A camera head's bracket is split down its middle plane and closes round the pan servo. This is the left half. The datum is the pan axis at the shelf below: (x forward, height).

- Pan servo: case 22.8 x 12.2 mm, centred at x -5.3. Its ears fill heights 18.5 to 21 and reach 16.4 mm either side of that centre.
- The right half takes 2.2 mm tapping screws at (-20, 28) and (9.8, 25.5), driven from the left.
- The right half also carries the tilt servo. Its case fills x -30.3 to -7.5 and heights 38.4 to 50.6, and reaches 9.6 mm left; its collar reaches 13.6 mm left, behind x -15.
- A sensor holder rests at height 21, with an M2 screw and nut at x 17.5, 4.5 mm left.
- Three leads, 4.4 mm together, are tied to its side with a 2.5 mm strap.
- Below height 10 is a fixed foot. A hood swings past 15.8 mm to the left.
- Torque: 0.15 N m.
- 1,000 a year, one per robot.

The servo's ears are the best thing to hold it by. The half has a pocket for half the case with a groove for the ears, 0.08 mm clear on each face at the parting plane; the draft narrows this to 0.02 mm at the ears' edge. Closing the bracket locks the servo without screws of its own, and the pocket's walls take the pan torque.

It is moulded in ABS and parts at the middle plane, so pocket, groove and screw holes all lie along the draw. The side cheek is 2 mm thick and ends 15.3 mm out, inside the hood's path.

In front, a 2.5 mm tongue carries the sensor holder. Its screw hole runs across the draw, so it is drilled in a jig and not cored with a slide.

The leads need a place that the strap can encircle. A window through the cheek leaves a strip 5.4 mm high above it. The strap passes through the window and over a ledge, and a step behind the ledge stops it from creeping back.

CAD program (build123d, mm):

```python
"""Left yoke: x is forward, y the height above the shelf. It is drawn towards +z and mirrored at the end, so left is -z."""

from build123d import *

SIDES = (-1, 1)  # right, left
UP = (Align.CENTER, Align.CENTER, Align.MIN)
DOWN = (Align.CENTER, Align.CENTER, Align.MAX)
M2_HOLE = 2.4
DRAFT = 1
EAR_T = 2.5
MICRO_L = 22.8
MICRO_W = 12.2
MICRO_OFFSET = 5.3
PAN_EARS_Z = 21
YOKE_HALF, YOKE_WALL, YOKE_SCREWS = 15.3, 2, [(-20, 28), (9.8, 25.5)]
YOKE_FRONT, YOKE_WINDOW_X, YOKE_WINDOW_Z, YOKE_NOTCHES = 13.2, (-9.5, 6.5), (23.6, 27.6), (-16, 4.5)
YOKE_TIE_Z = 33  # the ledge in the left cheek on which the leads' tie sits
TONGUE_Z, HOLDER_SCREWS = (18.5, 21), [(17.5, s * 4.5) for s in SIDES]
TIE_SLOT = (2, 3.5)


def facing(origin, z_dir, x_dir=None):
    return Plane(origin, x_dir=x_dir, z_dir=z_dir).location


def outline(*corners, radius=0):
    """A polygon with rounded corners; a third number is that corner's own radius."""
    with BuildSketch() as shape:
        with BuildLine():
            FilletPolyline(*[c[:2] for c in corners], radius=[c[2] if len(c) > 2 else radius for c in corners], close=True)
        make_face()
    face = shape.face()
    return face if face.normal_at().Z > 0 else -face


def yoke_rooms():
    """The hollow of a yoke half, and the pan servo's pocket in it."""
    rear, front = -MICRO_OFFSET - MICRO_L / 2 - 0.3, MICRO_L / 2 - MICRO_OFFSET + 0.3
    low, high, ear = PAN_EARS_Z - EAR_T - 0.08, PAN_EARS_Z + 0.08, 4.8
    hollow = outline((rear - 0.4, 23), (front + 0.4, 23), (front + 0.4, 30), (18, 30), (18, 56), (-40, 56), (-40, 34), (rear - 0.4, 34))
    pocket = outline((rear, 9), (front, 9), (front, low), (front + ear, low), (front + ear, high), (front, high), (front, 25), (rear, 25), (rear, high), (rear - ear, high), (rear - ear, low), (rear, low))
    return [Solid.extrude_taper(hollow, (0, 0, YOKE_HALF - YOKE_WALL), DRAFT), Solid.extrude_taper(pocket, (0, 0, MICRO_W / 2 + 0.05), 0.6)]


def yoke_half(crown):
    """Drawn on its parting face, z outward; crown is the upper edge of its cheek."""
    with BuildPart() as half:
        with BuildSketch():
            Polygon((-23.6, 16), (-12, 16), (-12, 12.5), (12.8, 12.5), (12.8, TONGUE_Z[0]), (22.5, TONGUE_Z[0]), (22.5, TONGUE_Z[1]), (12.8, TONGUE_Z[1]), (12.8, 22.4), (-23.6, 22.4), align=None)
        extrude(amount=8.4, taper=0.6)
        with BuildSketch():
            Polygon((-23.2, 26), (-19.5, 21.4), (YOKE_FRONT, 21.4), (YOKE_FRONT, 27.7), *crown, (-23.2, 35), align=None)
        extrude(amount=YOKE_HALF, taper=0.6)
        add(yoke_rooms(), mode=Mode.SUBTRACT)
        with Locations((sum(YOKE_WINDOW_X) / 2, sum(YOKE_WINDOW_Z) / 2, YOKE_HALF)):
            Box(YOKE_WINDOW_X[1] - YOKE_WINDOW_X[0], YOKE_WINDOW_Z[1] - YOKE_WINDOW_Z[0], YOKE_WALL, align=DOWN, mode=Mode.SUBTRACT)
        with BuildSketch(Plane.XY.offset(7.4)), Locations(*[(x, 21.4) for x in YOKE_NOTCHES]):
            Polygon((-0.7, -1.6), (0.7, -1.6), (1.4, -0.1), (-1.4, -0.1), align=None)
        extrude(amount=1, taper=-DRAFT, mode=Mode.SUBTRACT)
    return half.part


def tongue_hole():
    with Locations(facing((HOLDER_SCREWS[1][0], TONGUE_Z[0] - 1, HOLDER_SCREWS[1][1]), (0, 1, 0))):
        Cylinder(M2_HOLE / 2, 5, align=UP, mode=Mode.SUBTRACT)


drilled = True

with BuildPart() as yoke:
    front, rear = YOKE_WINDOW_X[1], YOKE_WINDOW_X[1] - TIE_SLOT[1]
    add(yoke_half([(front, YOKE_TIE_Z), (rear, YOKE_TIE_Z), (rear, YOKE_TIE_Z + 3), (-11.5, 47.7), (-13.8, 47.7), (-14.4, 39)]))
    with Locations(*YOKE_SCREWS):
        Cone(M2_HOLE / 2 + 0.15, M2_HOLE / 2, YOKE_HALF, align=UP, mode=Mode.SUBTRACT)
    if drilled:
        tongue_hole()
    mirror(about=Plane.XY, mode=Mode.REPLACE)

result = yoke.part
```
